We need a bracket that holds a rubber buffer over a leaf spring on a small delivery robot. The buffer stops the wheel's upward travel.

Take the centre of the buffer's seat as datum. The buffer is 25 mm across and 15 mm high, hangs below the seat and has an M6 stud 8 mm long. The robot's upright side wall is 42 mm inboard. Behind it, two M8 threads lie 20 mm below the seat and 9 mm to each side of the buffer's axis. Button heads of 14 mm must fit between wall and buffer.

A laden landing off a kerb pushes the buffer up with an estimated 1.5 kN. The place is open to salt spray. Six go into each robot, so 600 a year.

The load sits well out from the wall, so the piece is an angle: one leg on the wall, one over the buffer. Extruded 60 x 40 x 8 mm angle in aluminium 6061-T6 already has that shape. Sawing it to 36 mm and drilling it costs little, with no milling of the outline.

The arm is worst loaded where it leaves the upright leg, 34 mm from the buffer's axis. 1,500 N × 34 mm over a section of 36 x 8 mm gives 133 MPa, about half the alloy's yield.

Two 9 mm holes take the M8 screws. They are 18 mm apart, which leaves 4 mm between the heads. The buffer's stud screws into an M6 thread through the full 8 mm of the arm, so it needs no nut on top. Anodising protects the piece from salt.

The model, in build123d:

```python
"""Stop bracket. Holds a rubber buffer over the middle of the leaf. x runs out from the robot's side wall, y down. The origin lies on the wall, level with the arm's top: 42 inboard of the centre of the buffer's seat and 8 above it."""

from build123d import *

X = Vector(1, 0, 0)
Y = Vector(0, 1, 0)
CLEAR = {3: 3.4, 4: 4.5, 5: 5.5, 6: 6.6, 8: 9}
LEAF_X = 246
BRACKET_W, BRACKET_H, BRACKET_T, BRACKET_L = 60, 40, 8, 36  # angle 60 x 40 x 8
BRACKET_SCREWS = [(28, z) for z in (-9, 9)]
PAN_X = 204


def rod(point, way, d, length):
    return Solid.make_cylinder(d / 2, length, Plane(Vector(point), z_dir=way))


def holes(points, way, d, depth):
    """Holes in the part that is being built."""
    add([rod(p, way, d, depth) for p in points], mode=Mode.SUBTRACT)


def on_x(points, x):
    return [(x, y, z) for y, z in points]


def outline(points, radius=0, plane=Plane.XY):
    """A polygon with round corners; radius is one for all, or one for each."""
    radii = radius if isinstance(radius, (list, tuple)) else [radius] * len(points)
    face = Face(Wire.make_polygon([(*p, 0) for p in points]))
    for point, r in zip(points, radii):
        if r:
            face = face.fillet_2d(r, [face.vertices().sort_by_distance((*point, 0))[0]])
    return plane * (face if face.normal_at().Z > 0 else -face)


STOP_SEAT = (LEAF_X - PAN_X, BRACKET_T, 0)

with BuildPart() as bracket:
    extrude(outline([(0, 0), (BRACKET_W, 0), (BRACKET_W, BRACKET_T), (BRACKET_T, BRACKET_T), (BRACKET_T, BRACKET_H), (0, BRACKET_H)]), BRACKET_L / 2, both=True)
    holes(on_x(BRACKET_SCREWS, 0), X, CLEAR[8], BRACKET_T)
    holes([STOP_SEAT], -Y, 6, BRACKET_T)

result = bracket.part
```
